Four pressure regulators, a release valve and a pressure switch share one air supply, which this part distributes. 40 a year; dry air at up to 7 bar.

Datum: x = 0 at the middle of the mounting plate, y = 0 at the seat of the upward fittings, z = 0 on the plate's face.

- Upward G1/4 fittings, axes at z = 11: regulators at x = ±75 and ±225, release valve at -150, switch at 0. Threads are 7 long.
- Pilot lines: M5 fittings facing away from the plate, at x = -183, -33, 117 and 267.
- Supply: a G1/4 elbow on the left end that stands 23.5 out; a wall lies at x = -347.7.
- Plate: M4 threads at x = -270, -35 and 190, y = -31; M4 × 30 screws.

A gallery over 600 mm long is hard to drill straight, so the bar is extruded with it. The closed hole needs a porthole die, which costs more than one for solid bar. Each machine takes 613 mm of profile, and 40 of them 25 m or 49 kg a year; mills seldom press so little, so a few years' need is ordered at once. 6063-T6 extrudes cleanly and needs no coating in dry air.

The gallery is 11.8 mm, the core size of G1/4. Both ends can therefore be tapped directly, one for the supply and one for a plug. The section is 38.1 × 22.2 mm. With the gallery 11 mm from the plate, the walls in front and behind are just over 5 mm, and 7 bar stresses them by less than 2 MPa.

Six G1/4 ports enter from the top, with 11 mm of thread for the fittings' 7 mm. Four M5 pilot ports enter from the front. The three screw holes pass 12 mm below the gallery's axis and leave nearly 4 mm of wall.

The left end stands at x = -322.7, so the elbow clears the wall by 1.5 mm.

CAD program (build123d, mm):

```python
"""Air manifold. Here y = 0 lies on the gallery's axis, 19.05 below the seat of the upward fittings."""

import math
from build123d import *

VALVE_X = (-225, 225, 75, -75)
MANIFOLD_H, MANIFOLD_T, MANIFOLD_UP, MANIFOLD_X, GALLERY_D = 38.1, 22.225, -112, (-322.7, 290), 11.8  # the gallery has the core size of G1/4
GALLERY_PORT_L, PILOT_TAP_X = 11, 42
RELEASE_X = -150
CLEAR = {4: 4.5, 5: 5.5, 6: 6.6, 8: 9, 10: 11, 12: 13.5, 16: 17.5}
G_QUARTER = 13.157
VALVE_W = 22  # twice the gallery's height over the mounting plate
AIR_AXIS = VALVE_W / 2  # height of the gallery and the upward ports over the mounting plate
UP = (0, 0, 1)
RIGHT = (1, 0, 0)
AFT = (0, 1, 0)


def shifted(points, by):
    return [(u + by[0], v + by[1]) for u, v in points]


def prism(sketch, start, end, along="z", mode=Mode.ADD):
    """Extrudes a sketch along an axis. Its own axes are x, y along z; y, z along x; x, z along y."""
    plane, way = {"x": (Plane.YZ.offset(start), RIGHT), "y": (Plane.XZ.offset(-start), AFT), "z": (Plane.XY.offset(start), UP)}[along]
    extrude(plane * sketch, amount=abs(end - start), dir=Vector(way) * math.copysign(1, end - start), mode=mode)


def bosses(places, diameter, start, end, along="z", mode=Mode.ADD):
    with BuildSketch() as sketch:
        with Locations(*places):
            Circle(diameter / 2)
    prism(sketch.sketch, start, end, along, mode)


def holes(places, diameter, start, end, along="z"):
    bosses(places, diameter, start, end, along, Mode.SUBTRACT)


def manifold_ports():
    """One for each regulator, one for the release valve and, in the middle, one for the pressure switch."""
    return [(x, AIR_AXIS) for x in (*VALVE_X, RELEASE_X, 0)]


def manifold_pilots():
    return [(x + PILOT_TAP_X, 0) for x in VALVE_X]


def manifold_screws():
    return [(x, MANIFOLD_UP - 12) for x in (-270, -35, 190)]


def manifold_section():
    """Extruded with its gallery."""
    with BuildSketch() as section:
        RectangleRounded(MANIFOLD_H, MANIFOLD_T, 1, align=(Align.CENTER, Align.MIN))
        with Locations((0, AIR_AXIS)):
            Circle(GALLERY_D / 2, mode=Mode.SUBTRACT)
    return section.sketch


(inlet, end), top = MANIFOLD_X, MANIFOLD_H / 2
with BuildPart() as manifold:
    prism(manifold_section(), inlet, end, "x")
    holes([(0, AIR_AXIS)], G_QUARTER, inlet, inlet + GALLERY_PORT_L, "x")  # G1/4
    holes([(0, AIR_AXIS)], G_QUARTER, end - GALLERY_PORT_L, end, "x")  # G1/4, plugged
    holes(manifold_ports(), GALLERY_D, 0, top, "y")
    holes(manifold_ports(), G_QUARTER, top - GALLERY_PORT_L, top, "y")
    holes(manifold_pilots(), 5, AIR_AXIS, MANIFOLD_T)  # M5
    holes(shifted(manifold_screws(), (0, -MANIFOLD_UP)), CLEAR[4], 0, MANIFOLD_T)

result = manifold.part
```
